Design the side wall of a desk cabinet; each desk has two cabinets, so 480 walls a year. The datum is the foot of the cabinet's front, at floor level. The wall stands on a base 25 mm high, meets a back plate 490 mm behind the datum, and carries the desk, whose underside is 751 mm up and whose front edge overhangs the datum by 232 mm at the outer ends. The back plate has two door openings, 105 to 625 mm up, and each runs across the back edge of one cabinet's inner wall. A bent front sheet will follow whatever front edge the wall has. People stand close with their feet under the desk, and lean on its edge with up to 1000 N.

Feet need room low down, while the desk wants support far forward. The front edge therefore rises straight to 300 mm, slopes out by 115 mm up to 410 mm, and runs straight again to the desk. That halves the desk's unsupported overhang from 232 to 117 mm and leaves the feet their space.

Three straight lines with two obtuse corners also suit the front sheet, which needs just two plain bends to follow them.

The wall is flat 1.9 mm DC01, cut by laser and welded along its edges to base, front, back and desk, which keep it from buckling. On the two inner walls 520 mm of the back edge lies in a door opening and stays free. Even with the whole back edge free, a wall 490 mm deep and 726 mm high buckles only at about 2.5 MPa, or 2300 N spread over its depth. Someone leaning presses further forward: 1000 N at the desk's edge, 477 mm ahead of the wall's middle, puts at most 7.3 MPa on the front edge and pulls on the back one. Held by the front sheet, the wall buckles under such a load only at about 39 MPa. It has no flanges, so it has no hand: one cut shape serves all four places.

The part in CadQuery (millimetres):

```python
"""Console side, drawn lying flat: x runs back from the datum, and y up from the floor."""

import cadquery as cq

SHEET = 1.9

CONSOLE_DEPTH = 490
PLINTH_H = 25
DESK_Z = 753
KNEE = ((0, 300), (-115, 410))
DESK_UNDER = DESK_Z - SHEET


def cabinet_front():
    return [(KNEE[1][0], DESK_UNDER), KNEE[1], KNEE[0], (0, PLINTH_H)]


thickness = SHEET

result = (
    cq.Workplane("XY")
    .polyline([*cabinet_front(), (CONSOLE_DEPTH, PLINTH_H), (CONSOLE_DEPTH, DESK_UNDER)])
    .close()
    .extrude(thickness)
)
```
